A cable conduit loops round the elbow of a robot and must be anchored on the forearm side, clear of the arm.

The datum is the midpoint between two M6 threads on the arm's side. They are 37 mm apart along the arm, each in the flat end of an 18 mm boss. These two ends are upright and flush, and are the face meant below; the arm behind them is round.

- The conduit's centre passes 46 mm ahead of the datum, 58 mm below it and 102 mm out from the face. There it runs parallel to the face, sloping 35° down toward the front.
- The bought clamp holds the conduit 24 mm from its base, and the base lies below the conduit. Its two M4 screws are 52 mm apart, on a line square to the arm's face. Nuts cannot be reached.
- The loop tugs with up to 50 N, in changing directions, on every move.
- Splashes, oil mist. 800 a year.

The clamp's base has to stand square to the arm's face, so one bend is enough: a foot against the arm and a shelf reaching out from it. The 35° slope costs nothing. The foot is simply cut at that angle to its two screw holes, and the bend stays square.

I use S235, 4.76 mm thick, laser-cut, bent, then drilled and tapped for the clamp. The thickness gives the M4 threads 6.8 turns, so no nuts are needed.

The outer clamp screw lies 128 mm from the arm, so the shelf reaches 134 mm. It is a strip 36 mm wide. A 50 N tug at 102 mm bends it with 5,100 / 136 = 38 MPa. The foot narrows from the two 6.6 mm holes to a neck of 31 mm beside this strip, where the same tug gives 5,100 / 117 = 44 MPa. Both are low enough for a load that reverses on every move. The foot has rounded corners. Powder coating protects it from splashes.

The model, in CadQuery:

```python
"""Elbow bracket.

The foot lies on the arm's face at z = 0, and z points away from the arm. The datum between the M6 threads is at x = 22, y = 0.
y runs along the conduit, down toward the front; x runs square to it, down toward the rear.
"""

import math
import cadquery as cq

CLEAR = {3: 3.4, 4: 4.5, 5: 5.5, 6: 6.6, 8: 9, 10: 11, 16: 17.5}

HOLDER_PITCH = 52
HOLDER_SCREW = 4
SIDE_BOSSES = (126, 163)
STAY_T = 4.76
ELBOW_LEG, ELBOW_SHELF, ELBOW_TILT, ELBOW_STRIP = 70, 132, 35, (53, 89)

outer_x = ELBOW_LEG + STAY_T / 2
inner_x = ELBOW_LEG - STAY_T / 2
strip_width = ELBOW_STRIP[1] - ELBOW_STRIP[0]
strip_y = sum(ELBOW_STRIP) / 2

# Foot, with the clearance holes for the side bosses
half_pitch = (SIDE_BOSSES[1] - SIDE_BOSSES[0]) / 2
dx = half_pitch * math.sin(math.radians(ELBOW_TILT))
dy = half_pitch * math.cos(math.radians(ELBOW_TILT))
foot = (
    cq.Workplane("XY")
    .polyline([
        (-4, 18), (30, -31), (46, -20), (56, ELBOW_STRIP[0]),
        (outer_x, ELBOW_STRIP[0]), (outer_x, ELBOW_STRIP[1]), (44, ELBOW_STRIP[1]),
    ])
    .close()
    .extrude(STAY_T)
    .edges("|Z").filter(lambda e: e.Center().x < 50).fillet(8)
    .edges(cq.selectors.NearestToPointSelector((56, ELBOW_STRIP[0], STAY_T / 2))).fillet(3)
    .faces(">Z").workplane(origin=(0, 0, 0))
    .pushPoints([(22 + dx, -dy), (22 - dx, dy)])
    .hole(CLEAR[6])
)

# Upright strip, with the threads for the holder
strip = (
    cq.Workplane("XY")
    .box(STAY_T, strip_width, ELBOW_SHELF + STAY_T / 2, centered=(True, True, False))
    .translate((ELBOW_LEG, strip_y, 0))
    .edges("|X").edges(">Z").fillet(5)
    .faces("<X").workplane(origin=(0, strip_y, ELBOW_SHELF - 30))
    .pushPoints([(0, -HOLDER_PITCH / 2), (0, HOLDER_PITCH / 2)])
    .hole(HOLDER_SCREW)
)

# Square bend, with an inner radius of one sheet thickness
result = (
    foot.union(strip)
    .edges(cq.selectors.NearestToPointSelector((inner_x, strip_y, STAY_T))).fillet(STAY_T)
    .edges(cq.selectors.NearestToPointSelector((outer_x, strip_y, 0))).fillet(2 * STAY_T)
)
```
